Can you do the pinion that turns a patient couch on its slewing ring? The ring has 140 external teeth of module 6, 20° pressure angle, thinned by 0.3 for backlash. Its axis is 474 mm from that of the gearmotor.

Heights are from the plate the ring stands on. The ring's teeth run from 4 to 65. The gearmotor hangs its shaft down from above; the plate that holds it has its underside at 65. The shaft is 25 in diameter, with an 8 mm wide key 48 long, and ends at 9. Allow for 600 N m at the ring as a rule and up to 1200 N m when it starts or is stopped hard, in both directions, about one turn a minute. The pit is dusty and rarely opened. 150 a year.

Centre distance and module give the tooth count: 2 x 474 / 6 - 140 = 18. That is just above the 17 at which a standard 20° hob starts to undercut.

At 1200 N m on the ring the pinion sees 1200 x 18 / 140 = 154 N m, or 2.9 kN at the teeth. A width of 50 keeps the bending stress near 30 MPa. It also lets the pinion sit from 9 to 59, wholly inside the ring's teeth and 6 below the motor's plate.

Nobody wants to open the pit for a worn pinion, so I use 42CrMo4 and not plain steel. The blank is turned and the teeth hobbed, 0.3 thinner than nominal for free running in dust. The bore is 25.03, which leaves room for retaining compound against rocking, and a broached keyway, 8 wide, carries the torque at about 80 MPa.

CAD program (CadQuery, mm):

```python
"""Table pinion. Its z = 0 is its upper end, 59 above the plate that the ring stands on, and z runs down."""

import math
import cadquery as cq


def sin(angle):
    return math.sin(math.radians(angle))


def cos(angle):
    return math.cos(math.radians(angle))


BOND = 0.03
TABLE_GEAR = (6, 140)
TABLE_PINION = 18


def gear_outline(module, teeth, backlash, first=0):
    """Involute teeth, 20 degrees; a tooth stands at the angle first."""
    r = module * teeth / 2
    base, root, tip = r * cos(20), r - 1.25 * module, r + module
    fillet_angle = math.degrees(0.4 * module / root)
    middle, foot = 0.6 * base + 0.4 * tip, root + 0.55 * module

    def involute(radius):
        a = math.acos(base / radius)
        return math.degrees(math.tan(a) - a)

    def half(radius):
        return 90 / teeth - math.degrees(backlash / 2 / r) + involute(r) - involute(max(radius, base))

    def on(radius, s, a):
        angle = a + s * half(radius)
        return radius * cos(angle), radius * sin(angle)

    outline = cq.Workplane("XY").moveTo(*on(root, -1, first - fillet_angle))
    for a in (first + 360 * k / teeth for k in range(teeth)):
        outline = (
            outline
            # the fillet that the hob leaves
            .threePointArc(on(root + 0.15 * module, -1, a - fillet_angle / 3), on(foot, -1, a))
            .lineTo(*on(base, -1, a))
            .threePointArc(on(middle, -1, a), on(tip, -1, a))
            .threePointArc(on(tip, 0, a), on(tip, 1, a))
            .threePointArc(on(middle, 1, a), on(base, 1, a))
            .lineTo(*on(foot, 1, a))
            .threePointArc(on(root + 0.15 * module, 1, a + fillet_angle / 3), on(root, 1, a + fillet_angle))
            .threePointArc(on(root, 0, a + 180 / teeth), on(root, -1, a + 360 / teeth - fillet_angle))
        )
    return outline.close()


def key_size(d):
    """Width of the keyway for a shaft, and its depth from the axis."""
    wide, deep = {12: (4, 1.8), 25: (8, 3.3), 30: (8, 3.3)}[d]
    return wide, d / 2 + deep


module = TABLE_GEAR[0]
teeth = TABLE_PINION
wide = 50
shaft = 25
first = 180 / TABLE_PINION

key_width, key_depth = key_size(shaft)
bore = cq.Workplane("XY").circle((shaft + BOND) / 2).extrude(wide)
keyway = cq.Workplane("XY").box(key_depth, key_width, wide, centered=(False, True, False))

result = (
    gear_outline(module, teeth, 0.05 * module, first)
    .extrude(wide)
    .cut(bore)
    .cut(keyway)
)
```
